- The spinning top of a drone's motor: joins the magnet can, the shaft and the propeller.
- Datum: the shaft axis; z = 0 on the top face, where the propeller's hub sits.
- Shaft: 17 mm, with a 24 mm head that bears on the top face. The bearing's inner ring, 22.8 mm across, ends at z = -13. The fixed housing round it, 46 mm across with a 30 mm opening, reaches up to z = -11.
- Can: steel tube, 147 mm outside and 143 inside, ending at z = -4.
- Propeller: four M5 screws at (±30.5, ±17.5) mm. Two M8 nuts, 15 mm over their corners, hang 9.2 mm below the top face at x = ±54.
- The windings reach up to z = -13 and need cooling air.
- Load: 470 N of lift and 33 N m, at up to 2,400 rpm.
- Outdoors, in spray mist. 1,600 a year.

Can and shaft must share one axis at 2,400 rpm, so spigot and bore are turned in a single chucking, from 6061-T6 bar. The spigot is 143.1 mm and the bore 16.95 mm, both press fits. A rim over the spigot rests on the can's end.

The disc is 10 mm thick, which keeps it 3 mm above the windings and 1 mm above the bearing's housing. Only a 22 mm hub reaches down, to stand on the bearing's inner ring. Lift pushes the bell up against the shaft's head, so it doesn't depend on the press fit.

Six windows are milled between radii of 39 and 66 mm, with 9 mm spokes that pump air through the windings. Two windows lie at the M8 nuts, whose corners reach a radius of 61.5 mm. The M5 threads sit at 35 mm, in line with spokes, where there is solid metal outside them.

CAD program (CadQuery, mm):

```python
"""Rotor bell. Its top face, the brief's z = 0, lies at z = 99 here."""

import math
import cadquery as cq

BOTH = (-1, 1)
CAN_D, CAN_WALL, CAN_Z, BELL_TOP = 147, 2, (49.5, 95), 99
BEARING_W = 10
BEARING_Z = (41, 76)
SHAFT_D = 17
BELL_UNDER, BELL_HUB, BELL_WINDOW, BELL_SPOKE, BELL_WINDOWS = 89, 22, (39, 66), 9, 6
HUB_SCREW = (30.5, 17.5)

RACE_TOP = BEARING_Z[1] + BEARING_W
CAN_BORE = CAN_D - 2 * CAN_WALL
BELL_SPIGOT, BELL_BORE = CAN_BORE + 0.1, SHAFT_D - 0.05  # both are press fits, with retaining compound
HUB_SCREWS = [(u * HUB_SCREW[0], v * HUB_SCREW[1]) for u in BOTH for v in BOTH]
BELL_OUTSIDE = [(BELL_HUB / 2, RACE_TOP), (BELL_HUB / 2, BELL_UNDER), (BELL_SPIGOT / 2 - 0.6, BELL_UNDER), (BELL_SPIGOT / 2, BELL_UNDER + 0.6), (BELL_SPIGOT / 2, CAN_Z[1]), (CAN_D / 2, CAN_Z[1]), (CAN_D / 2, BELL_TOP - 2), (CAN_D / 2 - 2, BELL_TOP)]


def bell_windows():
    """The spokes between them pump air through the windings; the blade bolts' nuts hang in two of them."""
    inner, outer = BELL_WINDOW

    def corner(r, side):
        a = side * (math.pi / BELL_WINDOWS - math.asin(BELL_SPOKE / 2 / r))
        return r * math.cos(a), r * math.sin(a)

    window = (
        cq.Workplane("XY")
        .moveTo(*corner(inner, -1))
        .lineTo(*corner(outer, -1))
        .threePointArc((outer, 0), corner(outer, 1))
        .lineTo(*corner(inner, 1))
        .threePointArc((inner, 0), corner(inner, -1))
        .close()
        .extrude(BELL_TOP)
        .edges("|Z")
        .fillet(6)
    )
    windows = window
    for i in range(1, BELL_WINDOWS):
        windows = windows.union(window.rotate((0, 0, 0), (0, 0, 1), i * 360 / BELL_WINDOWS))
    return windows


windows = bell_windows()
bell = (
    cq.Workplane("XZ")
    .polyline(BELL_OUTSIDE + [(BELL_BORE / 2 + 0.5, BELL_TOP), (BELL_BORE / 2, BELL_TOP - 0.5), (BELL_BORE / 2, RACE_TOP)])
    .close()
    .revolve(360, (0, 0, 0), (0, 1, 0))
    .cut(windows)
    .faces(">Z")
    .workplane(origin=(0, 0, BELL_TOP))
    .pushPoints(HUB_SCREWS)
    .hole(5)
)

result = bell
```
